Needed 100,000 times a year, this part earths one suppression capacitor in a car's cabin and carries its plastic case. An M5 screw, tightened to 3 to 4 N m, clamps it on a flat steel shelf whose front edge is 10.5 mm forward of the screw and whose flat ends 11 mm behind it; the next screw is 24 mm to the side. The case, 21 mm wide and 17 mm high and deep, begins 14 mm forward of the screw with its top level with the shelf, must be sealed to this part against liquid resin, and holds a 0.8 mm upright lead to be soldered 28.2 mm forward of the screw and 4 mm to one side.

The tab has to conduct, take solder and stay put while its screw is tightened. I stamp it from 1 mm DC01 steel in a progressive die and tin it for the solder.

A round end, 20.5 mm across, spreads the clamping round a 5.5 mm hole and leaves 3.5 mm to the next tab. Forward of the shelf the tab steps down 4 mm, which brings it inside the case's height. The step stands 0.5 mm before the shelf's edge and is as wide as the tab, so it touches after less than 5 degrees of turn, play in the hole included.

The case is to be moulded round the tab, which seals the joint. For this a tail 16 mm wide runs 4.5 mm into it, with two 1.5 mm holes that the plastic fills and locks. From the tail a 4 mm lug runs on, offset 4 mm, to a fork 1 mm wide and 1.5 mm deep that takes the 0.8 mm lead.

CAD program (FreeCAD, mm):

```python
"""Earth tab."""

import FreeCAD as App
import Part
from FreeCAD import Vector

ROW_Y = 10.5
TAB_T, TAB_R, TAB_W, TAB_DROP, TAB_HOLE = 1, 0.5, 20.5, 4, 5.5
TAB_L = 14  # from the screw to the case
TAIL_W, TAIL_L, TAIL_R, TAIL_HOLE, TAIL_PITCH = 16, 4.5, 0.5, 1.5, 8  # the case is moulded round the tail and through its holes
LUG_X, LUG_W, LUG_L, FORK_W, FORK_L = 4, 4, 15.2, 1, 1.5  # a forked solder lug reaches to the case's mouth
STEP_Y = -ROW_Y - TAB_R - TAB_T / 2
BEND_R = TAB_R + TAB_T  # outside of the bends
TAIL_Y = -TAB_L - TAIL_L
LUG_Y = -TAB_L - LUG_L


def fillet_at(shape, radius, middles):
    edges = [
        e for e in shape.Edges
        if any(e.CenterOfMass.distanceToPoint(m) < 1e-4 for m in middles)
    ]
    return shape.makeFillet(radius, edges)


def upright(radius, x, y):
    return Part.makeCylinder(radius, 4 * TAB_DROP, Vector(x, y, -2 * TAB_DROP))


# Section of the bent sheet
outer_top = Vector(0, STEP_Y - TAB_T / 2, TAB_T)
inner_bottom = Vector(0, STEP_Y - TAB_T / 2, TAB_T - TAB_DROP)
outer_bottom = Vector(0, STEP_Y + TAB_T / 2, -TAB_DROP)
inner_top = Vector(0, STEP_Y + TAB_T / 2, 0)
section = Part.makePolygon([
    Vector(0, TAB_W, TAB_T),
    outer_top,
    inner_bottom,
    Vector(0, LUG_Y, TAB_T - TAB_DROP),
    Vector(0, LUG_Y, -TAB_DROP),
    outer_bottom,
    inner_top,
    Vector(0, TAB_W, 0),
    Vector(0, TAB_W, TAB_T),
])
section.translate(Vector(-TAB_W, 0, 0))
sheet = Part.Face(section).extrude(Vector(2 * TAB_W, 0, 0))
sheet = fillet_at(sheet, BEND_R, [outer_top, outer_bottom])
sheet = fillet_at(sheet, TAB_R, [inner_top, inner_bottom])

# Outline with the screw hole and the tail's holes
tail_corners = [
    Vector(TAIL_W / 2, TAIL_Y, 0),
    Vector(LUG_X + LUG_W / 2, TAIL_Y, 0),
    Vector(LUG_X - LUG_W / 2, TAIL_Y, 0),
    Vector(-TAIL_W / 2, TAIL_Y, 0),
]
head = Part.Arc(
    Vector(-TAB_W / 2, 0, 0), Vector(0, TAB_W / 2, 0), Vector(TAB_W / 2, 0, 0)
).toShape()
sides = Part.makePolygon([
    Vector(TAB_W / 2, 0, 0),
    Vector(TAB_W / 2, -TAB_L, 0),
    Vector(TAIL_W / 2, -TAB_L, 0),
    tail_corners[0],
    tail_corners[1],
    Vector(LUG_X + LUG_W / 2, LUG_Y, 0),
    Vector(LUG_X - LUG_W / 2, LUG_Y, 0),
    tail_corners[2],
    tail_corners[3],
    Vector(-TAIL_W / 2, -TAB_L, 0),
    Vector(-TAB_W / 2, -TAB_L, 0),
    Vector(-TAB_W / 2, 0, 0),
])
outline = Part.Wire([head] + sides.Edges)
outline.translate(Vector(0, 0, -2 * TAB_DROP))
plan = Part.Face(outline).extrude(Vector(0, 0, 4 * TAB_DROP))
plan = fillet_at(plan, TAIL_R, tail_corners)
plan = plan.cut(upright(TAB_HOLE / 2, 0, 0))
for x in (-TAIL_PITCH / 2, TAIL_PITCH / 2):
    plan = plan.cut(upright(TAIL_HOLE / 2, x, -TAB_L - TAIL_L / 2))

fork_end = LUG_Y + FORK_L - FORK_W / 2
fork = Part.makeBox(
    FORK_W, fork_end - LUG_Y + FORK_L, 4 * TAB_DROP,
    Vector(LUG_X - FORK_W / 2, LUG_Y - FORK_L, -2 * TAB_DROP),
).fuse(upright(FORK_W / 2, LUG_X, fork_end))

result = sheet.common(plan).cut(fork)
Part.show(result)
```
